When the dome of a pool robot is closed, the filter under it must be pressed on to its foam seals. The same two spots under the dome are where the screws of the outlet's plate come through, so one part should do both jobs.

- Dome underside to the top of the filter's centre tube: 24.7 mm.
- The tube's wall lies between radii of 52.8 and 55 mm. The screws are at a radius of 57 mm.
- Each M4 screw reaches 13.7 mm below the dome.
- A foam seal fills the space inside a radius of 43 mm.
- Hoisting the robot pulls each screw with 175 N; the filter pushes back with some 20 N.
- Chlorinated water. 400 pieces a year.

A round post that is also a nut meets both needs. It is acetal bar, faced to 24.7 mm and tapped M4 at one end.

At 12 mm across, the post covers radii from 51 to 63 mm. The tube's wall lies wholly under it, with 1.3 mm to spare inside the chamfered edge, and the foam seal is 8 mm away. The thread is 16 mm deep for a screw that reaches 13.7 mm, so the screw clamps plate and dome before it can bottom.

In a hoist the post's upper face bears on the dome. With a 0.5 mm chamfer and the dome's 4.5 mm screw hole taken off, about 79 mm² is left, so 175 N presses with 2.2 MPa. The lower end stays closed and flat, and only rests on the tube, so the filter lifts out freely once the dome is off.

The model, in CadQuery:

```python
"""Hold down. Origin: the end that is the nut of an outlet screw. Z points down, from the dome to the centre tube."""

import cadquery as cq

PITCH = {3: 0.5, 4: 0.7, 5: 0.8, 6: 1.0}
TAP_DRILL = {3: 2.5, 4: 3.3, 5: 4.2, 6: 5.0}
TUBE_TOP = 305
HOLD_DOWN_D, HOLD_DOWN_THREAD = 12, 16  # two posts under the dome bear on the centre tube, and so keep the filter on its seals
DOME_WALL = 3.3  # formed from 6 mm sheet
RECESS_Z = 333
OUTLET_Z = RECESS_Z - DOME_WALL


def tapped(size, depth):
    """A blind metric thread, with its core hole drilled three pitches further."""
    thread = cq.Workplane("XY").circle(size / 2).extrude(depth)
    core = cq.Workplane("XY").circle(TAP_DRILL[size] / 2).extrude(depth + 3 * PITCH[size])
    return thread.union(core)


HOLD_DOWN_L = OUTLET_Z - TUBE_TOP

result = (
    cq.Workplane("XY")
    .circle(HOLD_DOWN_D / 2)
    .extrude(HOLD_DOWN_L)
    .edges("%CIRCLE")
    .chamfer(0.5)
    .cut(tapped(4, HOLD_DOWN_THREAD))
)
```
